The removable side of a robot's upper arm carries the free end of the elbow. Datum: elbow axis and joint face; x forward, z up, depth outward, mm.

- Bearing 65 × 85 × 10 on the axis; its outer ring floats. Cables pass through it.
- The elbow's Ø12 pin runs at radius 52.5, 8 deep, from −66° to 210° (from x towards z). Crushable bars, 21° long and 8 thick, stop it at each end with up to 16 kN.
- Ring seal Ø124/Ø132, seat 3.5 deep.
- Arm stump: Ø6 dowels at x −42 and 26, z −160. M4 threads at x −45 and 24, z −199 and −189; and at x −44 and 27, z −134 and −124. The arm's step under the cheek lies at z −228.
- Cables enter from the stump at x −27 to 13, z −180 to −136; their bracket's M3 screws sit at x −14 and 0, z −144, depth 24.
- Cover at depth 41, M3 screws: radius 53 at −10°, 55°, 125°, 190°; x ±34, z −61; x 0, z −107.
- Coolant splash; 1,500 a year.

The cables need a closed channel from the stump up to the joint, which no die half can draw. I cast the cheek in A356 in a gravity die round a sand core and mill both faces.

The wall at the joint is 14 mm. The bearing seat is 10.5 deep, which gives its ring 0.5 of float and leaves a 3.5 shoulder. The stop groove, 13 wide and 9 deep, leaves 5 under it. Seat, groove and seal lie one round the other with walls of 3.5 and 3 between them. The groove runs almost full circle; about 12 mm of metal stays between its ends.

The M4 heads sit in pockets open to the cheek's edges, 8.5 and 22 from the joint face. One dowel hole is a slot, 0.8 longer than wide, so the dowels' distance needs no close tolerance. A pad inside the outer wall takes the cable bracket.

The model, in CadQuery:

```python
"""Elbow cheek.

A1 to A6 are the robot's axes; A2 is the shoulder's and A3 the elbow's. The origin lies on A2, in the arm's middle plane.
The brief's datum is at y = -58, z = 560, and its depth runs toward -y.
"""

import math
import cadquery as cq

ARM_LENGTH = 560
A3_RANGE = (-210, 66)
HEAD = (0, 0, ARM_LENGTH)  # A3, from A2
DRAFT = math.tan(math.radians(1.5))
FAR = 700  # beyond any piece
ARM_ROWS = [(0, -84, 84, 63, 1), (42, -79, 76, 63, 1), (84, -70, 59, 63, 2), (115, -65, 48, 63, 2), (157, -59, 39, 63, 3), (220, -55, 31, 62, 3),
            (265, -54, 29, 63, 3), (307, -54, 29, 67, 4), (350, -53, 31, 76, 5), (393, -54, 36, 88, 6), (434, -56, 42, 97, 8),
            (476, -58, 51, 104, 9), (517, -61, 59, 107, 10), (ARM_LENGTH, -63, 63, 108, 10)]  # z, back, front, half width, crown
ARM_EDGE, GROOVE_WIDTH, GROOVE_DEPTH = 4, 10, 2
FORK_GAP = 58
PITCH = {3: 0.5}
CLEARANCE = {4: 4.5}
LEAD_IN = 0.5
SLIP = 0.02
FLOAT = 0.5
DOWEL_SLOT = 0.8  # a bolted cheek's second dowel hole is so much longer than wide, in line with the first
SEAM = 0.5
FACE_SEAL = (4, 3.5)


def polar(radius, angles, u=0, v=0):
    return [(u + radius * math.cos(math.radians(a)), v + radius * math.sin(math.radians(a))) for a in angles]


def grid(us, vs):
    return [(u, v) for u in us for v in vs]


BEARING_6813 = (65, 85, 10)  # ISO 15
BRACKET_SHEET = 2
BRACKET_FOOT = (24, 12)
BRACKET_HOLES = 14
STOP_DEPTH = 9
STOP_PLAY = 1
OVERTRAVEL = 0.5
A3_BUFFER = 21  # degrees
ARM_WALL = 6
STUMP_SILL = 332
ELBOW_CHEEK_FACE = -99
ELBOW_CHEEK_FLOOR = -72
STUMP_WINDOW = ((-27, 13), (380, 424))
ELBOW_CHEEK_SCREWS = [(grid((-45, 24), (361, 371)), 4, 8.5), (grid((-44, 27), (426, 436)), 4, 22)]  # x and z, size, grip
ELBOW_CHEEK_DOWELS = (grid((-42, 26), [400]), 6, 8)
EGG = (60, 30, 84)  # the elbow cover: upper and lower radius, distance between their centres
ELBOW_COVER_SCREWS = polar(53, (-10, 55, 125, 190), 0, ARM_LENGTH) + [(34, 499), (-34, 499), (0, 453)]
A3_PIN = (12, 52.5)  # diameter, distance from A3
A3_SEAL = 132
BRACKET_AT = (sum(STUMP_WINDOW[0]) / 2, -82, 416)  # far down the cheek, so that A3 twists 260 mm of harness


def smooth(rows, count, level_ends=False):
    """Rows at even steps of the first column, on curves through the given rows that never overshoot them."""
    rates = [[(v - u) / (b[0] - a[0]) for u, v in zip(a, b)] for a, b in zip(rows, rows[1:])]
    slopes = [rates[0], *([2 * p * q / (p + q) if p * q > 0 else 0 for p, q in zip(a, b)] for a, b in zip(rates, rates[1:])), rates[-1]]
    if level_ends:
        slopes[0] = slopes[-1] = [1] + [0] * (len(rows[0]) - 1)
    out = []
    for i in range(count):
        s = rows[0][0] + (rows[-1][0] - rows[0][0]) * i / (count - 1)
        k = min(sum(r[0] <= s for r in rows), len(rows) - 1) - 1
        h = rows[k + 1][0] - rows[k][0]
        t = (s - rows[k][0]) / h
        out.append([(1 + 2 * t) * (1 - t) ** 2 * a + t * (1 - t) ** 2 * h * p + t * t * (3 - 2 * t) * b + t * t * (t - 1) * h * q
                    for a, b, p, q in zip(rows[k], rows[k + 1], slopes[k], slopes[k + 1])])
    return out


def turned(profile, x=0, z=0):
    """A revolve of (diameter, y) points about a line along y."""
    points = [(d / 2, y) for d, y in profile]
    return cq.Workplane("XY", origin=(x, 0, z)).polyline(points).close().revolve(360, (0, 0, 0), (0, 1, 0))


def drill_point(d):
    return d / 2 * math.tan(math.radians(20))


def tapped(x, z, face, into, size, reach):
    """The thread of a screw that reaches so far below the face; into is the sign of its way along y."""
    deep = math.ceil(2 * (reach + 1.5 * PITCH[size])) / 2
    core, drilled = size - PITCH[size], deep + 2 * PITCH[size]
    profile = [(0, 0), (size, 0), (size, deep), (core, deep), (core, drilled), (0, drilled + drill_point(core))]
    return turned([(d, face + into * along) for d, along in profile], x, z)


def window(x, z, start, end, radius=8):
    """A block with rounded corners, from start down to end along y."""
    return (
        cq.Workplane("XY")
        .box(x[1] - x[0], start - end, z[1] - z[0], centered=False)
        .translate((x[0], end, z[0]))
        .edges("|Y")
        .fillet(radius)
    )


def arm_section(z, back, front, half, crown, wall):
    """The upper arm across: sides with draft, crowned front and back, a groove down their middle."""
    back, front, half, lip = back + wall, front - wall, half - wall, GROOVE_WIDTH / 2
    outline = cq.Workplane("XY", origin=(0, 0, z)).moveTo(0, -half)
    for x, out in ((front, 1), (back, -1)):
        side, top = half - abs(x) * DRAFT, x + out * crown
        outline = outline.lineTo(x, -out * side)
        if wall:
            outline = outline.threePointArc((x + out * crown * 0.7, 0), (x, out * side))
        else:
            outline = (
                outline
                .threePointArc((top - out * crown / 4, -out * (side + lip) / 2), (top, -out * lip))
                .threePointArc((top - out * GROOVE_DEPTH, 0), (top, out * lip))
                .threePointArc((top - out * crown / 4, out * (side + lip) / 2), (x, out * side))
            )
        outline = outline.lineTo(0, out * half)
    face = cq.Face.makeFromWires(outline.close().val())
    return face.fillet2D(ARM_EDGE, [v for v in face.Vertices() if abs(v.X) > 1 and abs(v.Y) > lip + 1])


def arm_skin(wall=0):
    """The upper arm from A2 up, with its round end about A3."""
    sections = [arm_section(*row, wall) for row in smooth(ARM_ROWS, 21, level_ends=True)]
    front = cq.Solid.makeBox(FAR, 2 * FAR, FAR, cq.Vector(0, -FAR, 0))
    end = sections[-1].intersect(front).Faces()[0]
    dome = cq.Workplane("XY", origin=HEAD).newObject([end]).revolve(180, (0, 0, 0), (0, -1, 0))
    return cq.Workplane(obj=cq.Solid.makeLoft([s.outerWire() for s in sections])).union(dome)


def egg(inset, start, end):
    """The outline of the elbow cover, from start down to end along y."""
    upper, lower, apart = EGG[0] - inset, EGG[1] - inset, EGG[2]
    lean = math.degrees(math.asin((upper - lower) / apart))
    top = polar(upper, (-lean, 90, 180 + lean), 0, ARM_LENGTH)
    bottom = polar(lower, (180 + lean, 270, 360 - lean), 0, ARM_LENGTH - apart)
    return (
        cq.Workplane("XZ", origin=(0, start, 0))
        .moveTo(*top[0])
        .threePointArc(top[1], top[2])
        .lineTo(*bottom[0])
        .threePointArc(bottom[1], bottom[2])
        .close()
        .extrude(start - end)
    )


def elbow_cheek_body():
    block = (
        cq.Workplane("XY")
        .box(2 * FAR, -FORK_GAP - ELBOW_CHEEK_FACE, FAR, centered=(True, False, False))
        .translate((0, ELBOW_CHEEK_FACE, STUMP_SILL + SEAM))
    )
    return arm_skin().intersect(block)


def elbow_cheek_room():
    foot = (
        cq.Workplane("XZ", origin=BRACKET_AT)
        .placeSketch(cq.Sketch().rect(*BRACKET_FOOT).vertices().fillet(3))
        .extrude(12, taper=-10)
    )
    return (
        window(STUMP_WINDOW[0], (STUMP_WINDOW[1][0], 466), -FORK_GAP - ARM_WALL, ELBOW_CHEEK_FACE + 9)
        .union(egg(8, ELBOW_CHEEK_FLOOR, ELBOW_CHEEK_FACE + 9))
        .intersect(arm_skin(ARM_WALL - 1))
        .union(window(*STUMP_WINDOW, 5 - FORK_GAP, -FORK_GAP - ARM_WALL - 2))
        .union(egg(13, ELBOW_CHEEK_FLOOR, ELBOW_CHEEK_FACE - 5))
        .cut(foot)
    )


def bearing_seat():
    """The seat in which the support bearing's outer ring floats, and the passage behind it."""
    _, outside, width = BEARING_6813
    d, mouth, floor = outside + SLIP / 2, -FORK_GAP, -FORK_GAP - width - FLOAT
    seat = turned([(0, floor), (d, floor), (d, mouth - LEAD_IN), (d + 2 * LEAD_IN, mouth), (0, mouth)], z=ARM_LENGTH)
    end = -FORK_GAP - width - 5
    passage = turned([(0, end), (outside - 6, end), (outside - 6, floor), (0, floor)], z=ARM_LENGTH)
    return seat.union(passage)


def stop_groove():
    """The pin's travel from the angle at which it stands, and a buffer at each end."""
    size, radius = A3_PIN
    low, high = A3_RANGE
    more = OVERTRAVEL + math.degrees(math.asin(size / 2 / radius)) + A3_BUFFER
    start, end = -high - more, -low + more
    width = size + STOP_PLAY
    angles = (start, (start + end) / 2, end)
    outer, inner = polar(radius + width / 2, angles), polar(radius - width / 2, angles)
    return (
        cq.Workplane("XZ", origin=(0, -FORK_GAP, ARM_LENGTH))
        .moveTo(*outer[0])
        .threePointArc(outer[1], outer[2])
        .tangentArcPoint(inner[2], relative=False)
        .threePointArc(inner[1], inner[0])
        .tangentArcPoint(outer[0], relative=False)
        .close()
        .extrude(STOP_DEPTH)
    )


def seal_groove():
    inside, floor = A3_SEAL - 2 * FACE_SEAL[0], -FORK_GAP - FACE_SEAL[1]
    return turned([(inside, -FORK_GAP), (A3_SEAL, -FORK_GAP), (A3_SEAL, floor), (inside, floor)], z=ARM_LENGTH)


def cheek_notches():
    """The open pockets at the elbow cheek's edges that take its screws in pairs: x span, z span, floor."""
    pairs = [(points[k], points[k + 1], -FORK_GAP - grip) for points, _, grip in ELBOW_CHEEK_SCREWS for k in (0, 2)]
    return [((a[0] - 5, a[0] + 25) if a[0] > 0 else (a[0] - 25, a[0] + 5), (a[1] - 7, b[1] + 7), floor) for a, b, floor in pairs]


def make_elbow_cheek():
    cheek = elbow_cheek_body().cut(elbow_cheek_room()).cut(bearing_seat()).cut(stop_groove()).cut(seal_groove())
    for x, z, floor in cheek_notches():
        cheek = cheek.cut(window(x, z, floor, -FAR, 5.5))
    joint = cq.Workplane("XZ", origin=(0, -FORK_GAP, 0))
    for points, size, grip in ELBOW_CHEEK_SCREWS:
        cheek = cheek.cut(joint.pushPoints(points).circle(CLEARANCE[size] / 2).extrude(grip))

    points, size, grip = ELBOW_CHEEK_DOWELS
    core = size - 0.2
    profile = [(0, 0), (size, 0), (size, grip + 0.5), (core, grip + 0.5), (core, grip + 1), (0, grip + 1 + drill_point(core))]
    for x, z in points:
        cheek = cheek.cut(turned([(d, -FORK_GAP - along) for d, along in profile], x, z))
    # the first dowel sets the place, the second only the angle
    cheek = cheek.cut(joint.pushPoints(points[1:]).slot2D(DOWEL_SLOT + size, size).extrude(grip + 0.5))

    for x, z in ELBOW_COVER_SCREWS:
        cheek = cheek.cut(tapped(x, z, ELBOW_CHEEK_FACE, 1, 3, 12 - 6))
    x, y, z = BRACKET_AT
    for s in (1, -1):
        cheek = cheek.cut(tapped(x + s * BRACKET_HOLES / 2, z, y, -1, 3, 6 - BRACKET_SHEET))
    return cheek


result = make_elbow_cheek()
```
